- Lets a fitter push a solenoid's armature by hand from outside, through the wall of its pressure tube.
- Datum: inner face of the tube's end wall, X outward.
- Bore: 6 mm, from X 0 to 15.4, with a lead-in of 6.8 mm at the inner end.
- Armature: its back rests at X -1.8 and has to be pushed 4 mm further in. It must not touch this part at rest.
- Seal: a 3.5 x 1.5 O-ring that stays inside the bore over the whole travel.
- Oil at up to 160 bar pushes the pin outward, and it must not come out.
- Pushed with a thin tool, seldom, with about 60 N at low pressure.
- The wall is magnetic, and flux must not be led to the armature's back.
- We need 100,000 a year.

Oil pushes the pin out with 28.3 mm² x 16 MPa = 452 N, so it is fitted from inside and kept by a head. The head is 8 mm across. On the ring outside the bore's lead-in it bears with 32 MPa. It is 1.5 mm thick, which leaves 0.3 mm to the armature.

Free-cutting brass turns easily and is non-magnetic; a steel head would draw flux to the armature's back and pull against the stroke.

The shank is 5.94 mm in the 6 mm bore. Its groove, 3.6 mm in diameter, squeezes the 1.5 mm ring to 1.2 mm, or 20%. With its centre at X 11.5, the ring stays in the bore over the full 4.3 mm of travel.

The pin ends at X 15.2, just inside the bore, so nothing bumps it by accident. A 3 mm dimple centres the tool.

The part in CadQuery (millimetres):

```python
"""Override pin."""

import cadquery as cq

OVERRIDE_D = 5.94
OVERRIDE_L = 15.2
OVERRIDE_HEAD_D, OVERRIDE_HEAD_T, DIMPLE_D = 8, 1.5, 3
OVERRIDE_GROOVE_D, OVERRIDE_GROOVE_W, OVERRIDE_GROOVE_AT = 3.6, 2, 11.5

pin = cq.Workplane("YZ").circle(OVERRIDE_D / 2).extrude(OVERRIDE_L).faces(">X").edges().chamfer(0.3)

head = cq.Workplane("YZ").circle(OVERRIDE_HEAD_D / 2).extrude(-OVERRIDE_HEAD_T)

groove = (
    cq.Workplane("YZ", origin=(OVERRIDE_GROOVE_AT - OVERRIDE_GROOVE_W / 2, 0, 0))
    .circle(OVERRIDE_HEAD_D / 2)
    .circle(OVERRIDE_GROOVE_D / 2)
    .extrude(OVERRIDE_GROOVE_W)
)

dimple = (
    cq.Workplane("XY")
    .polyline([(OVERRIDE_L, 0), (OVERRIDE_L, DIMPLE_D / 2), (OVERRIDE_L - DIMPLE_D / 2, 0)])
    .close()
    .revolve(360, (0, 0, 0), (1, 0, 0))
)

result = pin.union(head).cut(groove).cut(dimple)
```
